Both glowing eyes of a toy robot, lit from behind by LEDs on its board. Datum: the board's front face, z = 0, midway between the eyes and level with their centres.

- Openings in the dark visor: 9.4 x 17.8 mm with round corners, centred 13.6 mm to each side. The visor's curved surface lies about 13 mm ahead of the board, and the eyes should be flush with it.
- Inside the head, two 2.4 mm pegs stand 4.5 mm to each side, with shoulders at z = 9.2.
- The board is screwed on last, from behind, and is all that can hold the eyes in place.
- Each eye should look like four bars, one above the other.
- Children will poke at the eyes; they must neither push in nor crack.
- 100,000 a year, cyan.

Polycarbonate lets the light through and doesn't shatter when poked. I join both eyes by a bar 1.2 mm thick, so there is one piece to fit and neither eye can turn.

The bar has two 2.5 mm holes for the head's pegs and rests against their shoulders. Two legs, 8 mm long, reach back from it to the board. Once the board is screwed on, the lens is trapped between the two, and a push on an eye goes through the legs into the board.

Each eye is a hollow block, with 1.3 mm sides and a 1.4 mm front. Solid blocks some 5 mm deep would sink and cool slowly. The fronts follow the visor's curve, and the sides leave about 0.1 mm in the visor's openings.

Three grooves across each front, 0.4 mm wide and 0.3 mm deep, divide it into four bars. They leave 1.1 mm of plastic, which has about 60% of the front's strength where it bends across a groove. But they run along the front's short span, from side to side, and cost it little there. The mould parts on the bar's back.

The model, in CadQuery:

```python
"""Eye lens. The origin is the middle of the head, with X to the robot's left, Y up and Z forward; the brief's datum lies at (0, 2.2, 24)."""

import math
import cadquery as cq

DRAFT = 1
LONG_DRAFT = 0.6  # tall bosses and deep cores
SEAT_PLAY = 0.1  # across a shaft that only lies in its seat
LEAD = 0.3  # lead-in chamfers
PEG_D = 2.4
HEAD_SECTIONS = [(0, 31, 37.8, 4), (15, 30.4, 36.9, 3.7), (24, 29.4, 35.4, 3.35), (31.5, 27.9, 33.4, 2.95), (38, 26.2, 31.2, 2.6)]  # x, half height, half depth, fullness
PANEL_T = 1.4
GROOVE = 0.4
EYE_X, EYE_Y, EYE_W, EYE_H, EYE_BARS = 13.6, 2.2, 9.2, 17.6, 4
LENS_Z, LENS_T, LENS_LEG_X, LENS_PEGS = 32, 1.2, 8.4, [(-4.5, EYE_Y), (4.5, EYE_Y)]
BOARD_Z = 24


def section(x, half, depth, n, mid):
    """The outline across X at x, from height mid up to depth. n: 2 an ellipse, 4 nearly square. The sides lean in from mid by the draft."""
    high = depth - mid
    lean = min(math.tan(math.radians(DRAFT)) * high, 0.6 * half)
    fine = [(half, mid)]
    for k in range(1, 200):
        t = k * math.pi / 200
        rise = math.sin(t) ** (2 / n)
        fine.append(((half - lean * rise) * math.copysign(abs(math.cos(t)) ** (2 / n), math.cos(t)), mid + high * rise))
    fine.append((-half, mid))

    run = [0]
    for a, b in zip(fine, fine[1:]):
        run.append(run[-1] + math.dist(a, b))
    points = [fine[0]]
    for k in range(1, 12):
        s = run[-1] * k / 12
        i = sum(r <= s for r in run) - 1
        f = (s - run[i]) / (run[i + 1] - run[i])
        points.append(tuple(a + (b - a) * f for a, b in zip(fine[i], fine[i + 1])))
    points.append(fine[-1])

    ways = [cq.Vector(0, -lean, way * high).normalized() * (run[-1] / 12) for way in (1, -1)]
    arch = cq.Edge.makeSpline([cq.Vector(x, *p) for p in points], tangents=ways, parameters=list(range(13)), scale=False)
    base = cq.Edge.makeLine(cq.Vector(x, -half, mid), cq.Vector(x, half, mid))
    return cq.Wire.assembleEdges([arch, base])


def even(rows, count):
    """Rows at even steps, on curves that pass through the given ones and never overshoot them."""
    steps = [math.hypot(b[0] - a[0], max(abs(v - u) for u, v in zip(a[1:3], b[1:3]))) for a, b in zip(rows, rows[1:])]
    rates = [[(v - u) / h for u, v in zip(a, b)] for a, b, h in zip(rows, rows[1:], steps)]
    slopes = [rates[0], *([2 * p * q / (p + q) if p * q > 0 else 0 for p, q in zip(a, b)] for a, b in zip(rates, rates[1:])), rates[-1]]
    out = []
    for i in range(count):
        s, k = i * sum(steps) / (count - 1), 0
        while k < len(steps) - 1 and s > steps[k]:
            s, k = s - steps[k], k + 1
        t, h = s / steps[k], steps[k]
        out.append([(1 + 2 * t) * (1 - t) ** 2 * a + t * (1 - t) ** 2 * h * p + t * t * (3 - 2 * t) * b + t * t * (t - 1) * h * q
                    for a, b, p, q in zip(rows[k], rows[k + 1], slopes[k], slopes[k + 1])])
    return out


HEAD_ROWS = [(-x, *rest) for x, *rest in HEAD_SECTIONS[:0:-1]] + HEAD_SECTIONS


def head_body(inset=0.0):
    """The front half's outside, or what lies so far inside it."""
    mid = -1 if inset else 0
    rows = even(HEAD_ROWS, 9)
    return cq.Workplane(obj=cq.Solid.makeLoft([section(x, y - inset, z - inset, n, mid) for x, y, z, n in rows]))


def eyes(more, z0, draft):
    """Both eye outlines, grown by more, drawn from z0 to beyond the face."""
    outlines = (
        cq.Sketch()
        .push([(-EYE_X, EYE_Y), (EYE_X, EYE_Y)])
        .rect(EYE_W + 2 * more, EYE_H + 2 * more)
        .reset()
        .vertices()
        .fillet(1.8 + more)
    )
    return cq.Workplane("XY", origin=(0, 0, z0)).placeSketch(outlines).extrude(40 - z0, taper=draft)


lens = (
    cq.Workplane("XY", origin=(0, EYE_Y, LENS_Z))
    .box(2 * EYE_X, 7, LENS_T, centered=(True, True, False))
    .edges("|Z")
    .fillet(1)
)
lens = lens.union(eyes(0.05, LENS_Z, LONG_DRAFT).intersect(head_body()))
lens = lens.cut(eyes(-1.2, LENS_Z - 1, DRAFT).intersect(head_body(PANEL_T)))

grooves = (
    cq.Workplane("XY", origin=(0, EYE_Y, 34))
    .rarray(1, EYE_H / EYE_BARS, 1, EYE_BARS - 1)
    .rect(40, GROOVE)
    .extrude(6)
    .cut(head_body(0.3))
)
lens = lens.cut(grooves)

lens = (
    lens.copyWorkplane(cq.Workplane("XY", origin=(0, 0, LENS_Z + LENS_T)))
    .pushPoints(LENS_PEGS)
    .cskHole(PEG_D + SEAT_PLAY, PEG_D + SEAT_PLAY + 2 * LEAD, 90)
)

leg_h = LENS_Z - BOARD_Z
leg_root = PEG_D / 2 + leg_h * math.tan(math.radians(DRAFT))
for x in (-LENS_LEG_X, LENS_LEG_X):  # the board holds the lens by these legs
    leg = cq.Solid.makeCone(PEG_D / 2, leg_root, leg_h, pnt=cq.Vector(x, EYE_Y, BOARD_Z))
    lens = lens.union(cq.Workplane(obj=leg))

result = lens
```
